Our robot is built of 20 mm blocks, and schools want to put ordinary toy bricks on it. Please design an adapter plate for this.

Below, it sits on a flat field of blocks, 40 x 40 mm. They offer four cross-shaped holes on a 20 mm square about the field's centre. Each hole is 4.8 mm across with arms 1.8 mm wide, and at least 4 mm deep. Above, it must take bricks made for studs of 4.8 mm diameter and 1.7 mm height at 8 mm pitch, and the pitch should run on over a second plate alongside.

Children push it on and pull it off by hand, and press bricks down anywhere on it. Quantity: 20,000 a year.

Forty millimetres are five pitches of 8 mm. With 5 x 5 studs about the centre, the outer studs stand 4 mm from the edge of the field, so the pitch runs on over a neighbouring plate. The plate itself is 39.9 mm square, which leaves a small gap between two of them.

It is moulded in ABS, which keeps its size and grips bricks well. Studs and pegs point along the mould's opening, so no slides are needed.

The plate is 3.2 mm thick and hollow from below, with a 1.4 mm roof and a 1.5 mm rim. Ribs 10 mm either side of centre support the roof where bricks are pressed down. They end 0.3 mm short of the rim's edge, so that the rim seats.

Four cross pegs, 3.5 mm long, go into the 4 mm holes without touching bottom. They are 0.02 mm tight, over the ends of their arms only, and have tapered tips. A hand can pull the plate off.

The part in CadQuery (millimetres):

```python
"""Stud plate."""

import math
import cadquery as cq

MODULE, BLOCK, GAP = 40, 20, 0.05
FACE = MODULE / 2 - GAP
DRAFT = 0.6
LAND = 2.9
RIB = 1.2
CROSS, CROSS_ARM, TIGHT = 4.8, 1.8, 0.02  # a peg is tight over the ends of its arms only
PEG = 3.5
PEG_TIP = 25
CROSSES = [(x * BLOCK / 2, y * BLOCK / 2) for x in (-1, 1) for y in (-1, 1)]
STUD_D, STUD_H, STUD_PITCH, STUDS, PLATE_T = 4.8, 1.7, 8, 5, 3.2
ORIGIN = [(0, 0)]


def rects(w, h, z0, z1, at=ORIGIN, draft=0):
    """Rectangular prisms from height z0 to z1; draft narrows them toward z1."""
    return (
        cq.Workplane("XY", origin=(0, 0, z0))
        .pushPoints(at)
        .rect(w, h)
        .extrude(z1 - z0, taper=draft)
    )


def peg_section(at, z0, z1, more=0, draft=0):
    length, width = CROSS + TIGHT + more, CROSS_ARM + more
    return rects(length, width, z0, z1, at, draft).union(
        rects(width, length, z0, z1, at, draft)
    )


def cross_pegs(at, face, end, tip=PEG_TIP):
    """Pegs that grip over LAND, and taper to their tips."""
    land = face + math.copysign(LAND, end - face)
    return peg_section(at, face, land).union(peg_section(at, land, end, draft=tip))


def lean(depth, angle=DRAFT):
    return depth * math.tan(math.radians(angle))


def block_peg(at, root, face):
    return peg_section(at, root, face, 2 * lean(root - face), DRAFT).union(
        cross_pegs(at, face, face - PEG)
    )


outline = cq.Sketch().rect(2 * FACE, 2 * FACE).vertices().fillet(0.4)
plate = cq.Workplane("XY").placeSketch(outline).extrude(PLATE_T, taper=DRAFT)

studs = (
    cq.Workplane("XY", origin=(0, 0, PLATE_T))
    .rarray(STUD_PITCH, STUD_PITCH, STUDS, STUDS)
    .circle(STUD_D / 2)
    .extrude(STUD_H)
    .faces(">Z")
    .edges()
    .chamfer(0.2)
)
plate = plate.union(studs)

plate = plate.cut(
    rects(2 * (FACE - 1.5), 2 * (FACE - 1.5), 0, PLATE_T - 1.4, draft=DRAFT)
)
for at in (-BLOCK / 2, BLOCK / 2):
    plate = plate.union(rects(2 * FACE - 1, RIB, PLATE_T - 1, 0.3, [(0, at)], 2))
    plate = plate.union(rects(RIB, 2 * FACE - 1, PLATE_T - 1, 0.3, [(at, 0)], 2))
plate = plate.union(block_peg(CROSSES, PLATE_T - 1, 0))

result = plate
```
